- Housing that joins motor and reducer of a welding robot's tilt axis, hung under a flat plate.
- Datum: the tilt axis is x, horizontal; the plate's underside is at z = 37.
- Motor, 0.65 kg: face at x = 12, 40 mm square, pilot 30 mm, two M4 screws on a 46 mm circle, at y = -16.3, z = 16.3 and at y = 16.3, z = -16.3.
- Reducer: flange at x = 68, 74 mm across; body 54 mm across, reaching 26 mm inward; eight M3 screws on a 64 mm circle. Its input carries a hub 28 mm across toward the motor.
- Plate: four M4 screws from above at x = 19 and 33, y = ±14; two 4 mm dowels at x = 16 and 36, y = 0.
- Torque 10 N m, 36 at peak.
- Close to the arc. 200 a year.

Everything here lies on one axis, so the block is milled along it from 6061-T6. It is light, which matters at the end of an arm.

A 30 mm bore runs right through. It centres the motor and lets the 28 mm hub turn. From the other end a 54 mm bore, 26.5 mm deep, takes the reducer's body with 0.5 mm to spare.

The outside follows what it holds. Round the reducer it is a 73.6 mm disc, which backs the flange. Toward the motor it shrinks to 48 mm wide.

The flat top at z = 37 stands 0.2 mm above the disc, so the plate rests on the flat alone. All its screws and dowels lie above the 30 mm bore, where the metal is thick. The M4 threads are 9 mm deep, over two diameters, and the dowel holes 6 mm. The dowels, not the screws, set the wrist's alignment.

The model, in CadQuery:

```python
"""Wrist block. Built about the tilt axis, which is its x axis."""

import math
import cadquery as cq

TILT_Y = -48
LEAD = 0.5  # lead-in chamfer
MARK_D, MARK_DEPTH = 2, 1  # dimples that line up at an axis's zero
J5_MOTOR_X, J5_STEP_X, J5_SEAT_X, BLOCK_R, BLOCK_NARROW = 12, 37, 68, 37, 24
DOWEL_D, DOWEL_L = 4, 10  # of the wrist and the torch's mount
PITCH = {3: 0.5, 4: 0.7}
SERVO_40_PILOT, SERVO_40_PCD = 30, 46
STRAIN_14_PCD, STRAIN_14_BODY, STRAIN_14_DEPTH = 64, 54, 26
TOP = cq.Plane(origin=(0, 0, BLOCK_R), xDir=(1, 0, 0), normal=(0, 0, 1))
EAST = cq.Plane(origin=(J5_SEAT_X, 0, 0), xDir=(0, 1, 0), normal=(1, 0, 0))
WEST = cq.Plane(origin=(J5_MOTOR_X, 0, 0), xDir=(0, -1, 0), normal=(-1, 0, 0))


def polar(radius, angles):
    return [(radius * math.cos(math.radians(a)), radius * math.sin(math.radians(a))) for a in angles]


def circle_of(count, pcd, start=0):
    return polar(pcd / 2, [start + 360 * k / count for k in range(count)])


def grid(xs, ys):
    return [(x, y) for x in xs for y in ys]


def both(size, middle=0):
    return (middle - size / 2, middle + size / 2)


MOTOR_HOLES = circle_of(2, SERVO_40_PCD, 45)
SMALL_CASE_HOLES = circle_of(8, STRAIN_14_PCD)
BLOCK_HOLES, BLOCK_DOWELS = grid((19, 33), both(28, TILT_Y)), grid((16, 36), [TILT_Y])


def holes(plane, points, d, depth):
    """Cutters that go into the work from a plane that faces out of it."""
    return cq.Workplane(plane).pushPoints(points).circle(d / 2).extrude(-depth)


def core_hole(m):
    return round(m - PITCH[m], 1)


def tapped(plane, points, m, depth):
    """Threads at the major diameter; under a blind one the core hole runs on for three pitches."""
    return holes(plane, points, m, depth).union(holes(plane, points, core_hole(m), depth + 3 * PITCH[m]))


def narrow(start, end):
    """A length of the narrow section, with rounded corners."""
    return (
        cq.Workplane("YZ", origin=(start, 0, 0))
        .center(0, (BLOCK_R - BLOCK_NARROW) / 2)
        .rect(2 * BLOCK_NARROW, BLOCK_R + BLOCK_NARROW)
        .extrude(end - start)
        .edges("|X")
        .fillet(3)
    )


# The wide end, with the inside corners that an end mill leaves
corner_z = math.sqrt((BLOCK_R - 0.2) ** 2 - BLOCK_NARROW**2)
wide = (
    cq.Workplane("YZ", origin=(J5_STEP_X, 0, 0))
    .circle(BLOCK_R - 0.2)
    .extrude(J5_SEAT_X - J5_STEP_X)
    .union(narrow(J5_STEP_X, J5_SEAT_X))
    .edges("|X")
    .filter(lambda e: abs(e.Center().z - corner_z) < 0.1)
    .fillet(8.5)
)

# The bores that locate the motor and the reducer, with their lead-ins
pilot_r, body_r = SERVO_40_PILOT / 2, STRAIN_14_BODY / 2
floor_x = J5_SEAT_X - STRAIN_14_DEPTH - 0.5
bores = (
    cq.Workplane("XY")
    .polyline([
        (J5_MOTOR_X, 0),
        (J5_MOTOR_X, pilot_r + LEAD),
        (J5_MOTOR_X + LEAD, pilot_r),
        (floor_x, pilot_r),
        (floor_x, body_r),
        (J5_SEAT_X - LEAD, body_r),
        (J5_SEAT_X, body_r + LEAD),
        (J5_SEAT_X, 0),
    ])
    .close()
    .revolve(360, (0, 0, 0), (1, 0, 0))
)

result = (
    narrow(J5_MOTOR_X, J5_STEP_X)
    .union(wide)
    .cut(bores)
    .cut(tapped(EAST, SMALL_CASE_HOLES, 3, 8))
    .cut(tapped(WEST, MOTOR_HOLES, 4, 9))
    .cut(tapped(TOP, [(x, y - TILT_Y) for x, y in BLOCK_HOLES], 4, 9))
    .cut(holes(TOP, [(x, y - TILT_Y) for x, y in BLOCK_DOWELS], DOWEL_D, DOWEL_L / 2 + 1))
    .cut(holes(TOP, [(J5_SEAT_X - 14, 0)], MARK_D, MARK_DEPTH))
)
```
